We bolt through thin square tube in several places on the machine's base, and the tube must not cave in when the nut is tightened. Design the insert that takes the squeeze.

The tube is 25 mm square outside with a 1.5 mm wall. An M8 bolt crosses it at right angles through the middle. The insert must end flush with both outer faces, since washers or other tubes lie there. On each side of the machine, two of the places are the ends of a swinging bar, one its pivot and one holding an eye bolt; the third is the pivot of a folding floor stay. Allow for 8 kN of bolt tension. The hole in the tube will be cut to suit your outside diameter. The base gets wet and is knocked about. Six go in each machine, 1,800 a year.

The part only has to carry compression between two flat faces and guide a bolt, so a plain length of mild steel tube does it. It is sawn to 25 mm, the tube's full width, so the bolt's force runs through the sleeve and not through the 1.5 mm walls.

The bore is 8.2 mm. That is close enough for an M8 bolt to serve as a pivot without much rattle. The outside is 14 mm, which leaves a wall of 2.9 mm and an end area of 101 mm². At 8 kN that is 79 MPa, about a third of the yield stress of S235.

The 2.9 mm wall also gives enough metal to weld the sleeve into the thin tube at both faces; the welds are then dressed flush. As the base gets wet, tube and sleeve are zinc plated together after that. There are no chamfers or steps. Stock tube of 14 x 3 mm has an 8 mm bore, so each piece is sawn, drilled out to 8.2 mm and deburred.

The part in FreeCAD (millimetres):

```python
"""Short sleeve."""

import FreeCAD as App
import Part
from FreeCAD import Vector

SLEEVE = {8: 14, 10: 18, 12: 20}                  # outside diameters of crush sleeves, by bolt size
STAY = 25


def tube(d, bore, z0, z1):
    base = Vector(0, 0, z0)
    return Part.makeCylinder(d / 2, z1 - z0, base).cut(Part.makeCylinder(bore / 2, z1 - z0, base))


def short_sleeve():
    return tube(SLEEVE[8], 8.2, -STAY / 2, STAY / 2)


result = short_sleeve()
Part.show(result)
```
